Two guide rods carry the slide of a wafer aligner. Their rear ends are fixed already. This part supports the front ends and holds the slide's front stop.
- Rods: 10 mm g6, 41 mm apart, axes 27 mm above the shelf. At the front each is necked to 8.8 mm over the last 5 mm.
- The block must take its place from the rods, so that the slide doesn't bind, and must sit at a set depth on them.
- The shelf has 4.5 mm holes for screws from below, 28 mm to each side of the middle and 5 mm behind the rods' front ends.
- Stop: an M6 screw midway between the rods, 15.5 mm above the shelf, adjusted from the front.
- A stalled motor pushes the carriage against the stop with 735 N.
- Accuracy matters more than price. We make 300 a year.

The rods decide where this block sits, so it has no dowels. Two H7 bores slide over the rods, and only then do two M4 screws from below clamp it to the shelf.

The depth comes from the rods' necks. Beside each bore, 13 mm from the middle, is an M3 thread in a pocket 5 mm deep that breaks into the bore. A 6 mm washer under the screw's head reaches over the rod's shoulder, and the block slides on until the washers touch. The heads stay below the front face.

The block is milled from 6061 aluminium, 69 x 10 x 36 mm, with 4 mm left above the bores. The stop screw runs in 10 mm of M6 thread.

At stall the stop tips the block with 735 x 15.5 = 11,400 N mm. Over the 4.7 mm from screws to the foot's edge that is 2.4 kN, or 1.2 kN on each M4 screw, even without help from the rods. A stainless M4 screw bears about three times that.

The model, in OpenSCAD:

```openscad
// Front block.

$fn = 96;

EDGE_BREAK = 0.3;
BASE_T = 10;
SHORT_POST_H = 89;
SHELF_Z = BASE_T + SHORT_POST_H;
SHELF_T = 10;
SHELF_TOP = SHELF_Z + SHELF_T;
ROD_D = 10;
ROD_X = 20.5;
ROD_Z = 136;
ROD_NECK_L = 5;
KEEPER_X = 13;
KEEPER_SEAT_D = 6.5;
BLOCK_W = 69;
FRONT_BLOCK_T = 10;
FRONT_BLOCK_H = 36;
BLOCK_SCREW_X = 28;
BLOCK_SCREW_D = 4;
BLOCK_SCREW_PITCH = 0.7;
THREAD_DEPTH = 10;  // of blind holes
STOP_Z = 124.5;

SIDES = [-1, 1];
eps = 0.01;
z = ROD_Z - SHELF_TOP;

// A box from the origin, with all its edges chamfered by c.
module chamfered_block(size, c) {
    hull() {
        translate([0, c, c]) cube(size - [0, 2 * c, 2 * c]);
        translate([c, 0, c]) cube(size - [2 * c, 0, 2 * c]);
        translate([c, c, 0]) cube(size - [2 * c, 2 * c, 0]);
    }
}

// A hole up from the origin.
module drilled(d, depth) {
    translate([0, 0, -eps]) cylinder(d = d, h = depth + eps);
}

// A hole into the front face.
module front_drilled(x, z, d, depth) {
    translate([x, 0, z]) rotate([-90, 0, 0]) drilled(d, depth);
}

// A blind thread, with the tap drill running on for two pitches.
module tapped(d, pitch, depth) {
    drilled(d - pitch, depth + 2 * pitch);
    drilled(d, depth);
}

difference() {
    translate([-BLOCK_W / 2, 0, 0])
        chamfered_block([BLOCK_W, FRONT_BLOCK_T, FRONT_BLOCK_H], EDGE_BREAK);

    for (side = SIDES) {
        front_drilled(side * ROD_X, z, ROD_D, FRONT_BLOCK_T + eps);  // H7
        front_drilled(side * KEEPER_X, z, KEEPER_SEAT_D, ROD_NECK_L);
        front_drilled(side * KEEPER_X, z, 3, FRONT_BLOCK_T + eps);  // M3
    }
    front_drilled(0, STOP_Z - SHELF_TOP, 6, FRONT_BLOCK_T + eps);  // M6
    for (side = SIDES)
        translate([side * BLOCK_SCREW_X, FRONT_BLOCK_T / 2, 0])
            tapped(BLOCK_SCREW_D, BLOCK_SCREW_PITCH, THREAD_DEPTH);
}
```
